One piece, 40 a year, is to carry a drone's latch servo at one end, stop its horn and hold two limit switches. Datum: servo shaft, top of the 2 mm latch plate.

- Plate screws: M3 × 8 from below at x = −36 and 20, y = ±18.
- Servo: body 40.4 × 20 mm, centred at x = −10. Its ear rests at z = 27.2, M3 at (−34.85, ±5). A separate post, 8.2 × 20.4 mm, carries the other ear at x = 14.65.
- Horn: 8 mm wide, reaching 19 mm either side of the shaft, z = 39.2 to 43.2, along y when shut. It opens clockwise from above and is driven shut with up to 2 N m.
- Switches: M2 holes 9.5 mm apart, each to be set 1.5 mm either way. One lies flat at z = 38, centred on (13.1, −21). The other stands against y = 24, centred on x = 0, z = −15.7, through a 26 × 21 mm plate window centred on (0, 25). It is pressed by the lid of the box below, whose top comes to z = −24.8.

All these points must keep their places relative to one shaft, so I put them on one PA12 piece, printed in powder.

A 2 mm base, 66 × 48 mm, ties everything together and is open in the middle for the servo and its post. A hollow tower carries the servo's ear, with brass inserts for its screws.

The stop takes the most force. The horn meets it from 10.5 mm out, so 2 N m can press with 190 N. It therefore stands on a triangular trestle, 5 mm thick, whose feet run to two of the plate screws. Its face is at x = −4, the flank of the shut horn.

One pillar lifts the first switch to the horn's height. A block hanging through the plate's window holds the second. Both have slotted holes with 3 mm of travel, and channels behind them in which the M2 nuts slide without turning, so each switch can be set from the front.

The model, in build123d:

```python
"""Servo mount. x and y run from the servo's shaft; z is the drone's, with the latch plate's top at LATCH_TOP = 278.8."""

from math import radians, sin
from build123d import *

M2_CLEAR = 2.4
M3_CLEAR = 3.4
INSERT_HOLE = 4
INSERT_L = 6
PLATE_T = 1.2
LOWER_TOP = 394
LOWER_Z = LOWER_TOP - PLATE_T
POST_L = 114
LATCH_T = 2
LATCH_Z = LOWER_Z - POST_L - LATCH_T
LATCH_TOP = LATCH_Z + LATCH_T
LID_TOP = 254
SERVO_Z = 306
HORN_Z = 318
HORN_W = 8
HORN_T = 4
SERVO_EARS, TOWER_SIZE = (-34.85, 14.65), (8.2, 20.4)  # standard servo: holes at 49.5 x 10
SERVO_SCREWS = [(x, y) for x in SERVO_EARS for y in (-5, 5)]
SERVO_MOUNT_SCREWS = [(x, y) for x in (-36, 20) for y in (-18, 18)]
BOX_SWITCH_Y = 24
SWITCH_PITCH, SWITCH_HINGE, SWITCH_PRESS = 9.5, (-8.6, 7.6), 5
SWITCH_SET, SWITCH_NUT_SEAT = 1.5, 3  # each switch is set this far either way, in slots
UP = (Align.CENTER, Align.CENTER, Align.MIN)
DOWN = (Align.CENTER, Align.CENTER, Align.MAX)
LEVER_L, LEVER_T, SWITCH_T = 16, 0.3, 6.4
LEVER_TOP = SWITCH_HINGE[1] + LEVER_L * sin(radians(SWITCH_PRESS)) + LEVER_T / 2
SWITCHES = (Pos(HORN_W / 2 + LEVER_TOP, -21, HORN_Z + (HORN_T - SWITCH_T) / 2) * Rot(0, 0, 90),  # pressed by the horn: latch shut
            Pos(0, BOX_SWITCH_Y, LID_TOP + LEVER_TOP) * Rot(-90, 0, 0))  # pressed by the lid: box on board
SWITCH_HOLES = [switch * Pos(x, 0, 0) for switch in SWITCHES for x in (-SWITCH_PITCH / 2, SWITCH_PITCH / 2)]

shelf = SWITCHES[0].position
with BuildPart() as mount:
    with BuildSketch(Plane.XY.offset(LATCH_TOP)):
        with Locations((-8, 0)):
            RectangleRounded(66, 2 * BOX_SWITCH_Y, 6)
        with Locations((-5.8, 0)):  # for the servo and its post
            Rectangle(49.8, 21, mode=Mode.SUBTRACT)
    extrude(amount=2)
    with Locations((SERVO_EARS[0], 0, LATCH_TOP)):  # tower under the servo's far ear
        Box(TOWER_SIZE[0], 21, SERVO_Z - LATCH_TOP, align=UP)
        with Locations((0, 0, 2)):
            Box(TOWER_SIZE[0], 12, 12, align=UP, mode=Mode.SUBTRACT)
    with Locations(*[(x, y, SERVO_Z) for x, y in SERVO_SCREWS[:2]]):
        Cylinder(INSERT_HOLE / 2, INSERT_L, align=DOWN, mode=Mode.SUBTRACT)
        Cylinder(M3_CLEAR / 2, INSERT_L + 2, align=DOWN, mode=Mode.SUBTRACT)
    with BuildSketch(Plane.XZ.offset(-10.5)):  # hard stop for the shut horn, on a trestle between two screws
        (left, _), *_, (right, _) = SERVO_MOUNT_SCREWS
        stop, top, foot = -HORN_W / 2, HORN_Z + HORN_T, LATCH_TOP + INSERT_L + 3
        Polygon((left, LATCH_TOP), (right, LATCH_TOP), (right, foot), (stop, HORN_Z - 3), (stop, top), (stop - 8, top), (left, foot), align=None)
        Polygon((left + 8, LATCH_TOP + 5), (right - 8, LATCH_TOP + 5), (stop - 4, HORN_Z - 10), align=None, mode=Mode.SUBTRACT)
    extrude(amount=-5)
    with Locations((shelf.X, shelf.Y, LATCH_TOP)):
        Box(10, 17, shelf.Z - LATCH_TOP, align=UP)
        with Locations((0, 0, 2)):
            Box(10, 10, shelf.Z - LATCH_TOP - 12, align=UP, mode=Mode.SUBTRACT)
    with Locations(*[(x, y, LATCH_TOP) for x, y in SERVO_MOUNT_SCREWS]):
        Cylinder(4, INSERT_L + 3, align=UP)
        Cylinder(INSERT_HOLE / 2, INSERT_L, align=UP, mode=Mode.SUBTRACT)
        Cylinder(M3_CLEAR / 2, INSERT_L + 3, align=UP, mode=Mode.SUBTRACT)
    with Locations((0, BOX_SWITCH_Y, LATCH_TOP + 2)):
        Box(17, 7, LATCH_TOP + 2 - LID_TOP - 4.5, align=(Align.CENTER, Align.MAX, Align.MAX))
    with BuildSketch(*[Plane(hole) for hole in SWITCH_HOLES]):
        SlotCenterToCenter(2 * SWITCH_SET, M2_CLEAR, rotation=90)
    extrude(amount=-7, mode=Mode.SUBTRACT)
    with Locations(*[hole * Pos(0, 0, -SWITCH_NUT_SEAT) for hole in SWITCH_HOLES]):
        Box(4.4, 12, 2, align=DOWN, mode=Mode.SUBTRACT)  # channels in which the nuts slide and cannot turn

result = mount.part
```
